Dust and splashes must stay out where a plastic cap closes a robot joint's cylindrical housing, and the seal must stay on the housing when the cap is lifted for service. The seat is the floor of a rebate cut on a plane that slants 15° from square; seen along the housing's axis it is a ring from 112 to 115 mm in diameter. Measured square to that floor, the cap's lip stops 1.35 mm above it, held by six M3 screws into slender posts that should not be loaded more than needed. Yearly need: 2,000.

A round ring would not fit: a cylinder cut at 15° gives an oval, longer by 1 / cos 15° = 1.035. The gasket is therefore cut flat as an oval, 118.9 × 114.8 mm outside and 115.5 × 111.6 mm inside, and lies on the slanted floor without being stretched.

Self-adhesive closed-cell foam keeps water out and stays on the housing when the cap comes off. It is also soft enough for the posts. At 2 mm free thickness, the 1.35 mm gap squeezes it by a third.

The outline stays 0.1 mm inside the rebate's wall and reaches 0.2 mm past its inner edge, so the strip is 1.6 mm wide at its narrowest. Each outline is eight arcs, a simple path for the laser, and cutting from sheet needs no die.

The part in FreeCAD (millimetres):

```python
"""Shoulder cap gasket. An oval of eight arcs, which lies on the slanted floor of the rebate."""

import math
import FreeCAD as App
import Part
from FreeCAD import Vector

MOUTH_WALL = 3
RIM_ANGLE = 15  # slant of the seam between housing and cap
REBATE = 1.5
CAP_GASKET = 2

d = 118
mouth_r = d / 2 - MOUTH_WALL
rebate_r = mouth_r + REBATE


def polar(r, angle, z=0):
    return Vector(r * math.cos(math.radians(angle)), r * math.sin(math.radians(angle)), z)


def spaced(count, start=None):
    """Evenly spaced angles that straddle +x, unless a start is given."""
    return [(180 / count if start is None else start) + k * 360 / count for k in range(count)]


stretch = 1 / math.cos(math.radians(RIM_ANGLE))


def oval(r):
    arcs = []
    for start in spaced(8):
        points = [Vector(stretch * p.x, p.y, 0) for p in (polar(r, start + a) for a in (0, 22.5, 45))]
        arcs.append(Part.Arc(*points).toShape())
    return Part.Face(Part.Wire(arcs)).extrude(Vector(0, 0, CAP_GASKET))


gasket = oval(rebate_r - 0.1).cut(oval(mouth_r - 0.2))

result = gasket
Part.show(result)
```
